Connects a robot's claw to the servo that rolls it. Origin: the centre of the servo's output disc, on its front face; x forward along the roll axis, in mm.

- Output disc: 20 across, four M3 threads on a 14 circle. A central M3 thread in the servo's spindle must also be used, to keep the disc on its spline.
- The claw's base plate is flat and parallel to x, and its underside is 21.5 from the axis. It has screw holes for M3 at x = 7, 21 to either side.
- The claw's own servo begins at x = 15, and screws must fit in before it.
- Loads: 1.08 N m about x at stall; claw and load together weigh 0.22 kg, with their centre about 65 ahead of the disc.
- 1,500 a year.

The two faces to be joined stand at right angles, so this is a small angle bracket: 2 mm aluminium 5052-H32, laser-cut, with two tabs bent forward on one line. The tabs' screw holes begin only 1.3 mm from the end of the bend, less than the sheet's thickness, and bending would pull them out of round. So they are laser-cut as 2.5 mm pilots, and drilled to 3.4 mm after bending, which takes off 0.45 mm all round and trues them. The model shows the finished holes; the laser's flat pattern gets the pilots instead.

A round plate of 14.5 mm radius covers the output disc and takes its four screws. Its middle hole is only 3.4 mm, so the spindle's screw bears on the bracket and draws bracket and disc on to the spline together. The screw heads, 3 mm high on a 2 mm plate, end at x = 5, well short of the claw's servo.

Two arms lead out to the tabs, whose upper faces lie 21.5 mm from the axis, under the claw's plate. At stall the screws, 42 mm apart, push with 1,080 / 42 = 26 N. Each is 6 mm ahead of the plate's middle, and a tab is 12.5 mm wide, so its bend sees 154 / 8.3 = 19 MPa. The weight of claw and load adds less than that.

The part in build123d (millimetres):

```python
"""Claw foot. Screwed to the roll horn, with two tabs under the palm."""

from build123d import *

T = 2  # all plates
BEND_R = 2
BEND = BEND_R + T
M3_CLOSE = 3.2
M3_CLEAR = 3.4
HORN_PCD = 14
HORN_HOLES = [(HORN_PCD / 2 * i, HORN_PCD / 2 * j) for i, j in ((1, 0), (0, 1), (-1, 0), (0, -1))]
PALM_Y = 21.5
FOOT_SCREWS = [(7, -21), (7, 21)]


def outline(corners, plane=Plane.XY):
    """A face through corners (x, y) or (x, y, radius)."""
    with BuildSketch(plane) as face:
        with BuildLine():
            FilletPolyline(*[c[:2] for c in corners], radius=[c[2] if len(c) > 2 else 0 for c in corners], close=True)
        make_face()
    return face.sketch if face.sketch.faces()[0].normal_at().dot(plane.z_dir) > 0 else Sketch([-face.sketch.faces()[0]])


def both_sides(corners):
    """Corners on one side of the x axis, followed by their mirror images."""
    return [*corners, *[(c[0], -c[1], *c[2:]) for c in reversed(corners)]]


def holes(d, *centres):
    with Locations(*centres):
        Circle(d / 2, mode=Mode.SUBTRACT)


def horn_seat(centre_hole, angle=0):
    """Four holes for the 25T disc horn."""
    holes(centre_hole, (0, 0))
    with Locations(Location((0, 0), angle)):
        holes(M3_CLOSE, *HORN_HOLES)


def bend(start, first, second):
    """The section of a square bend whose axis begins at start; it runs along first x second."""
    with BuildSketch(Plane(start, x_dir=first, z_dir=Vector(first).cross(Vector(second)))) as section:
        Circle(BEND)
        Circle(BEND_R, mode=Mode.SUBTRACT)
        Rectangle(BEND, BEND, align=(Align.MIN, Align.MIN), mode=Mode.INTERSECT)
    return section.sketch


def upright(y):
    """Sketch plane in x and z, for a plate that reaches from y to y - T."""
    return Plane.XZ.offset(-y)


X = Vector(1, 0, 0)
Y = Vector(0, 1, 0)

root, notch, high = PALM_Y - BEND, 13, 25.5
with BuildPart() as foot:
    with BuildSketch(upright(PALM_Y)):
        add(outline([(BEND, notch), (12.5, notch, 2), (12.5, high, 2), (BEND, high)]))
        holes(M3_CLEAR, FOOT_SCREWS[1])  # finished size: 2.5 pilots in the flat pattern, drilled after bending
    extrude(amount=T)
    extrude(bend((BEND, root, notch), Y, -X), amount=high - notch)
    mirror(about=Plane.XY)
    with BuildSketch(Plane.YZ):
        add(outline(both_sides([(root - 3, notch, 1), (root, notch), (root, high), (10, high, 5), (4, 14.5, 5), (0, 14.5)])))
        Circle(14.5)
        horn_seat(M3_CLEAR)
    extrude(amount=T)

result = foot.part
```
